- Closes one long side of a field rover's body against rain and mud, and carries two latches that hold the deck down.
- Datum: mid-length of the frame, at its underside.
- Frame: flush steel faces to fix to. Rails at heights 0–25 and 219–244 mm; posts 25 mm wide at ±182.5 and ±487.5 mm along.
- Floor sheet: 2 mm thick, just below height 0; its edge must be covered.
- End panels: their inner faces lie at ±500 mm along. Their flanges lap the wall from outside and share 4.8 mm rivets with it at ±487.5 mm, heights 41 and 131 mm.
- Latches: at ±464 mm along, each with two 4 mm rivets at heights 188.8 and 213.8 mm. Each pulls up with 250 N.
- Outdoors, with stones and wet grass.
- One a year.

With a frame behind it, the wall only has to keep weather out and spread the latches' pull, so a flat sheet is enough. It is 2 mm 5052, which resists wet grass unpainted, laser cut with all its holes.

The sheet is 995 mm long, which leaves 2.5 mm to each end panel for errors in the welded frame. It is 246 mm high: level with the frame's top, and 2 mm below its underside to cover the floor's edge.

Rivets every 210 mm along both rails, and one at each inner post, hold it on a bed of sealant. The sealant also keeps the aluminium off the steel. Four more holes match the end panels' flanges.

Each latch sits on two 4.1 mm holes just clear of rail and post, so its rivets grip sheet only. At 125 N per rivet the bearing stress is 125 / (4 × 2) = 16 MPa.

The model, in CadQuery:

```python
"""Side wall. y is the height above the ground, and the outer face lies on z = 0."""

import cadquery as cq

TUBE = 25
FRAME_L = 1000
FRAME_BOTTOM = 255
FRAME_TOP = 499
RAIL_Y = (FRAME_L - TUBE) / 2
HIGH_Z = FRAME_TOP - TUBE / 2
MID_Z = (FRAME_BOTTOM + FRAME_TOP) / 2
BAY_L = 340  # clear length between the inner posts
INNER_Y = (BAY_L + TUBE) / 2
SKIN = 2
SKIN_BOTTOM = FRAME_BOTTOM - SKIN
WALL_L = 995
RIVET_HOLE, SMALL_RIVET_HOLE, LOW_RIVET_Z = 5, 4.1, 264
SIDE_RIVETS_Y = (-420, -210, 0, 210, 420)
FLANGE_RIVETS_Z = (296, 386)
WALL_RIVETS = [(y, z) for y in SIDE_RIVETS_Y for z in (LOW_RIVET_Z, HIGH_Z)] + [(s * INNER_Y, MID_Z) for s in (-1, 1)]
DECK_Z = 530
BEAM_Z = DECK_Z - SKIN - TUBE / 2
LATCH_Y = 464
LATCH_REACH = 26.2
LATCH_HOLES = (-11, -36)
CATCH_BACK = 9.5
LATCH_Z = BEAM_Z - CATCH_BACK - LATCH_REACH

wall = (
    cq.Workplane("XY")
    .center(0, (FRAME_TOP + SKIN_BOTTOM) / 2)
    .rect(WALL_L, FRAME_TOP - SKIN_BOTTOM)
    .extrude(-SKIN)
    .faces(">Z")
    .workplane(origin=(0, 0, 0))
    .pushPoints(WALL_RIVETS + [(s * RAIL_Y, z) for s in (-1, 1) for z in FLANGE_RIVETS_Z])
    .hole(RIVET_HOLE)
    .faces(">Z")
    .workplane(origin=(0, 0, 0))
    .pushPoints([(s * LATCH_Y, LATCH_Z + x) for s in (-1, 1) for x in LATCH_HOLES])
    .hole(SMALL_RIVET_HOLE)
)

result = wall
```
